A servo rotor of about 1.45 kg must be balanced to 5.8 g mm by taking metal away, and neither its magnets nor its iron may be drilled. Give me a ring for each end, 24,000 a year, same part at both.

Datum is the end face of the rotor iron. The iron is 41 mm across; its magnets reach from 20.5 to 23.5 mm radius and stop 0.05 mm short of that face. At one end two studs, 3 mm wide at 16.2 mm radius, stand out by 1 mm. The shaft is 24.02 mm. At the front its collar, 27 mm across, stands 5 mm from the iron, and the ring has to fill that space. The stator's bore is 49 mm.

The ring must stay tight at 120 °C and 6000 rpm, and must not lead the magnets' field round the end.

The ring lies only 0.05 mm from the magnets' ends, so it has to be non-magnetic. Brass is, and it is heavy enough that a small hole counts. I turn the ring from tube and part it off.

It is 46 mm across, which leaves 1.5 mm to the stator all round, and 5 mm thick to fill the space at the collar. A recess on the inner side, 37 mm across and 1.3 mm deep, clears the studs. Outside the recess the ring bears on the iron.

A hole 4 mm wide and 3 mm deep takes out 0.32 g. At 20 mm radius that corrects 6.4 g mm, about the whole allowance. It leaves 1 mm of brass to the rim and 2 mm behind the hole, or 0.7 mm where the hole laps over the recess. Further out, the drill would tear the chamfer at the rim.

Brass grows more than steel: over 100 K the bore gains about 0.02 mm on the shaft. I bore it to 23.96 mm, 0.06 mm tight when cold, so about 0.04 mm remains when hot.

CAD program (CadQuery, mm):

```python
"""Balance ring. Of brass, which carries no flux. The balancing machine drills its outer face as each rotor needs; a hole of 4 x 3 at 20 mm radius takes off 6.4 g mm."""

import cadquery as cq

LEAD, BORE_LEAD = 0.4, 0.5  # lead-in chamfers
BALANCE_D, BALANCE_T, BALANCE_BORE, BALANCE_RECESS = 46, 5, 23.96, (37, 1.3)  # the bore stays tight on a hot rotor; the recess clears the studs

# From the recess over the mouth's chamfer and along the bore.
BALANCE_SEAT = [
    (BALANCE_RECESS[0] / 2, 0),
    (BALANCE_RECESS[0] / 2, BALANCE_RECESS[1]),
    (BALANCE_BORE / 2 + LEAD, BALANCE_RECESS[1]),
    (BALANCE_BORE / 2, BALANCE_RECESS[1] + LEAD),
    (BALANCE_BORE / 2, BALANCE_T - BORE_LEAD),
    (BALANCE_BORE / 2 + BORE_LEAD, BALANCE_T),
]

rim = BALANCE_D / 2
ring = (
    cq.Workplane("XZ")
    .polyline([*BALANCE_SEAT, (rim - LEAD, BALANCE_T), (rim, BALANCE_T - LEAD), (rim, LEAD), (rim - LEAD, 0)])
    .close()
    .revolve(360, (0, 0), (0, 1))
)

result = ring
```
